- Leads two cables out through the rear wall of a small instrument and anchors them there.
- Wall: 4 mm thick, tapped M6 x 0.5 right through. Datum is the hole's centre on the outer face.
- Inside: a circuit board stands 0.4 mm beyond the wall's inner face, so nothing may project there.
- Outside: the wall ends 6 mm above the centre and 7 mm below it.
- Cables: 1.8 and 1.5 mm diameter, one above the other, in a sleeve 3.7 x 2.2 mm overall that enters from outside. Epoxy fills the space round them and must hold a pull on the cables.
- Fitted by hand; wiped with isopropanol in use.
- Yearly need: 300.

The bore follows from the sleeve: 3.8 mm lets its 3.7 mm width in and leaves room round the cables for epoxy. Shank and head together give the epoxy 6.5 mm of length.

The shank is 4 mm long, so it ends flush with the wall's inner face and clear of the board. A neck of 5.3 mm diameter and 1.3 mm length under the head gives the threading tool its run-out and lets the head seat. It still leaves 0.75 mm of wall round the bore. The head is 7.5 mm across and 2.5 mm high, inside the wall's edges, and knurled for the fingers.

All of this is round, so it is turned from C360 brass, which cuts a fine thread cleanly, and faced in a second chucking. Nickel plating keeps it bright under wiping. Both ends of the bore have 0.3 mm chamfers, so that no sharp edge meets the cables.

The part in FreeCAD (millimetres):

```python
"""Cable bush."""

import FreeCAD as App
import Part
from FreeCAD import Vector

M6_FINE = (6, 0.5, 5.5)
BUSH_D, BUSH_HEAD, BUSH_SHANK, BUSH_BORE, BUSH_EDGE = 7.5, 2.5, 4, 3.8, 0.3
BUSH_NECK_D, BUSH_NECK = 5.3, 1.3

head = Part.makeCylinder(BUSH_D / 2, BUSH_HEAD)
neck = Part.makeCylinder(BUSH_NECK_D / 2, BUSH_NECK, Vector(0, 0, -BUSH_NECK))
shank = Part.makeCylinder(M6_FINE[0] / 2, BUSH_SHANK - BUSH_NECK, Vector(0, 0, -BUSH_SHANK))
bore = Part.makeCylinder(BUSH_BORE / 2, BUSH_SHANK + BUSH_HEAD + 2, Vector(0, 0, -BUSH_SHANK - 1))
bush = head.multiFuse([neck, shank]).removeSplitter().cut(bore)

rims = [
    e for e in bush.Edges
    if abs(e.CenterOfMass.z + BUSH_SHANK) < 1e-4 or abs(e.CenterOfMass.z - BUSH_HEAD) < 1e-4
]
bush = bush.makeChamfer(BUSH_EDGE, rims)

result = bush
Part.show(result)
```
